Six of these rails a year form the hexagonal rim of a floor hatch in an outdoor exhibit, one in each welded floor sector. Measured from the hatch's centre, the rim's middle line lies 440 mm out. The rail ends against two joists, 80 mm high, whose facing sides lie 40 mm inside the sector's edges at ±30°; a third joist, 60 mm wide, butts on its outer face at 460 mm. The hatch's edge at 439 mm and the floor's edge at 441 mm both rest on it, flush with the joists. One person may step on its middle with 1,000 N. In one sector, any of the six, a gas spring of 200 N stands on a bracket on the inner face, held by two 4.8 mm tapping screws 22 mm to the right of the middle as seen from outside the rim, level with the rail's mid-height and 30 mm below it.

The rail has to carry two panel edges and close a hexagon, so a straight tube with both ends sawn at 30° does it. I take 6061-T6 box tube, 40 × 80 × 2.5 mm: 80 mm matches the joists, and 40 mm leaves each panel 19 mm or more to rest on. The length along the middle is 416 mm, which puts the ends flat on the joists for welding.

A step of 1,000 N at mid-span bends it with 104 N m. Over a section modulus of 11,900 mm³ that is 9 MPa, far below the 110 MPa of yield that the alloy keeps beside welds.

Two 3.8 mm pilots for the spring bracket go through the inner wall of all six rails. Only one pair is used, but any sector can then take the hatch's spring. The holes are drilled before welding, and the rail is powder coated with its frame.

The model, in build123d:

```python
"""Hatch rail. Each has the pilots for the gas spring's bracket, so that it fits every sector.
The origin lies in the rail's middle: x runs along it, +y points to the hatch's centre, 440 away, and z is up.
Only the brackets' places are measured from the ground under the hatch's centre."""

from math import cos, radians, tan
from build123d import *

JOIST = (40, 80, 2.5)
PILOT = 3.8
SILL_TOP = 1700
FLARE = 450
HEAD_Z = SILL_TOP + FLARE
JOIST_Z, JOIST_TOP = HEAD_Z + JOIST[1] / 2, HEAD_Z + JOIST[1]
HATCH_FLAT = 440
GAS_PIN = (8, 10)
GAS_FOOT_DROP = 55
GAS_REACH = 300
CLEAT = (30, 50, 4)
CLEAT_L = 50
T30, C30 = tan(radians(30)), cos(radians(30))
UP = (0, 0, 1)
DOWN = (0, 0, -1)
IN = (0, 1, 0)
BOTH = (-1, 1)


def at(origin, z=UP, x=None):
    """A place with its z and x axes given."""
    return (Plane(origin, z_dir=z) if x is None else Plane(origin, x_dir=x, z_dir=z)).location


def drill(point, way, d, depth):
    """A hole in the part under construction, from a point on the face that looks along way."""
    with Locations(at(point, way)):
        Cylinder(d / 2, depth, align=(Align.CENTER, Align.CENTER, Align.MAX), mode=Mode.SUBTRACT)


def bar(stock, x0, x1, mitres=(0, 0), bevels=(0, 0), holes=()):
    """A length of stock along x: (width, height, wall) or, round, (diameter, wall). Holes are (point, way, diameter, depth)."""
    with BuildPart() as part:
        with BuildSketch(Plane.YZ.offset(x0 - 60)):
            if len(stock) == 2:
                Circle(stock[0] / 2)
                Circle(stock[0] / 2 - stock[1], mode=Mode.SUBTRACT)
            else:
                Rectangle(stock[0], stock[1])
                if stock[2]:
                    Rectangle(stock[0] - 2 * stock[2], stock[1] - 2 * stock[2], mode=Mode.SUBTRACT)
        extrude(amount=x1 - x0 + 120)
        for x, mitre, bevel, keep in zip((x0, x1), mitres, bevels, (Keep.TOP, Keep.BOTTOM)):
            split(bisect_by=Plane((x, 0, 0), z_dir=(1, -tan(radians(mitre)), -tan(radians(bevel)))), keep=keep)
        for hole in holes:
            drill(*hole)
    return part.part


def in_wall(stock, way, d, xs, across=0, through=False):
    """Holes along a bar, in the wall that looks along way, or through both walls."""
    size = stock[0] if way[1] or len(stock) == 2 else stock[1]
    return [((x, way[1] * size / 2 + (0 if way[1] else across), way[2] * size / 2 + (across if way[1] else 0)), way, d, size if through else stock[-1]) for x in xs]


def mirrored(xs):
    return [side * x for x in xs for side in BOTH]


GAS_BRACKETS = (at((GAS_PIN[1] / 2, JOIST[0] / 2 - HATCH_FLAT, JOIST_TOP - GAS_FOOT_DROP), IN, UP), at((GAS_PIN[1] / 2, GAS_REACH - HATCH_FLAT, JOIST_TOP), DOWN, IN))


def bracket_screws(place, z=0):
    return [tuple((place * Pos(x, y, z)).position) for x, y in cleat_screws(CLEAT_L)]


def cleat_screws(length):
    """The two screws in the leg by which the spring's bracket is fixed: along the bracket, and from its heel."""
    return [(x, (CLEAT[0] + CLEAT[2]) / 2) for x in mirrored([length / 2 - 10])]


half = HATCH_FLAT * T30 - JOIST[0] / C30

result = bar(JOIST, -half, half, (30, -30), holes=[hole for x, _, z in bracket_screws(GAS_BRACKETS[0]) for hole in in_wall(JOIST, IN, PILOT, [x], z - JOIST_Z)])
```
